On a robot's turning frame, a terminal block and a circuit board need a cover against paper dust and knocks. Datum: the frame's flat top, z = 0, and the cover's front, x = 0; mm.

- Beneath it: the board, x 14 to 94 and y ±80, on 65 mm posts; leads above it rise to z 96.
- Behind: an upright plate fixed to the frame, rear face at x 120, 183.2 wide and 108.6 high. It carries nine cable glands and has a rubber channel on its edge, 1.5 thick when squeezed, up to x 121.5.
- Fixing: four M5 threads at x 22 and 80, y ±108.
- An M6 earth screw must connect the cover to the frame.
- It comes off every three years for a new battery cell, with all cables left in place.
- Need: 400 a year.

Since the cables stay, the box has no rear wall. It is a hood of top, front and two sides that slides off forward and leaves plate and glands standing.

All of it is one blank of 1.9 mm steel, laser-cut and bent, with no press tool to pay for at 400 a year. The sides turn outward at the bottom into flanges 24 mm wide, where the four M5 screws are reached from above. The front is a flap bent down from the top, with a gap of 0.2 mm to the frame. The corner seams are closed with sealant.

Inside it is 186.2 mm wide and 110.1 mm high, which leaves 1.5 mm round the rear plate for the rubber channel. The length of 122 mm covers the channel's full width. Under the top there are 14 mm above the highest leads. A 6.6 mm hole in one side takes the earth screw.

The part in CadQuery (millimetres):

```python
"""Connection box. Its corner seams are closed with sealant; its joint with the frame has a non-setting one, so that it comes off for a new cell."""

import cadquery as cq

METRIC = {3: (0.5, 3.4, 6.5, 5.5), 4: (0.7, 4.5, 8, 7), 5: (0.8, 5.5, 10, 8.5), 6: (1, 6.6, 11, 10), 8: (1.25, 9, 15, 13),
          10: (1.5, 11, 18, 16), 12: (1.75, 13.5, 20, 18), 16: (2, 17.5, 26, 24), 20: (2.5, 22, 33, 30)}
BOX_LENGTH = 122
BOX_WIDTH = 190
BOX_HEIGHT = 112
BOX_SHEET = 1.9
BOX_SCREWS = [(x, y) for x in (22, 80) for y in (-108, 108)]

BOX_BEND = 2
BOX_FLANGE = 24
BOX_GAP = 0.2
BOX_EARTH = (60, 30)

t, r, half = BOX_SHEET, BOX_BEND, BOX_WIDTH / 2

# Top, sides and flanges, bent from one sheet
box = (
    cq.Workplane("YZ")
    .moveTo(0, BOX_HEIGHT)
    .lineTo(half - r - t, BOX_HEIGHT)
    .tangentArcPoint((r + t, -r - t))
    .lineTo(half, r + t)
    .tangentArcPoint((r, -r))
    .lineTo(half + BOX_FLANGE, t)
    .lineTo(half + BOX_FLANGE, 0)
    .lineTo(half + r, 0)
    .tangentArcPoint((-r - t, r + t))
    .lineTo(half - t, BOX_HEIGHT - r - t)
    .tangentArcPoint((-r, r))
    .lineTo(0, BOX_HEIGHT - t)
    .mirrorY()
    .extrude(BOX_LENGTH)
)

# Room for the bend of the end flap
relief = cq.Workplane("XY", origin=(0, 0, BOX_HEIGHT - r - t)).box(r + t, BOX_WIDTH, r + t, centered=(False, True, False))

flap = (
    cq.Workplane("XZ")
    .moveTo(10, BOX_HEIGHT)
    .lineTo(r + t, BOX_HEIGHT)
    .tangentArcPoint((-r - t, -r - t))
    .lineTo(0, BOX_GAP)
    .lineTo(t, BOX_GAP)
    .lineTo(t, BOX_HEIGHT - r - t)
    .tangentArcPoint((r, r))
    .lineTo(10, BOX_HEIGHT - t)
    .close()
    .extrude(half - r - t, both=True)
)

# Below its bend the flap widens to the side walls
end = cq.Workplane("XY", origin=(0, 0, BOX_GAP)).box(
    t, 2 * (half - t - BOX_GAP), BOX_HEIGHT - r - t - BOX_GAP, centered=(False, True, False)
)

screws = cq.Workplane("XY").pushPoints(BOX_SCREWS).circle(METRIC[5][1] / 2).extrude(t)
earth = cq.Workplane("XZ", origin=(0, half, 0)).pushPoints([BOX_EARTH]).circle(METRIC[6][1] / 2).extrude(t)

result = box.cut(relief).union(flap).union(end).cut(screws).cut(earth)
```
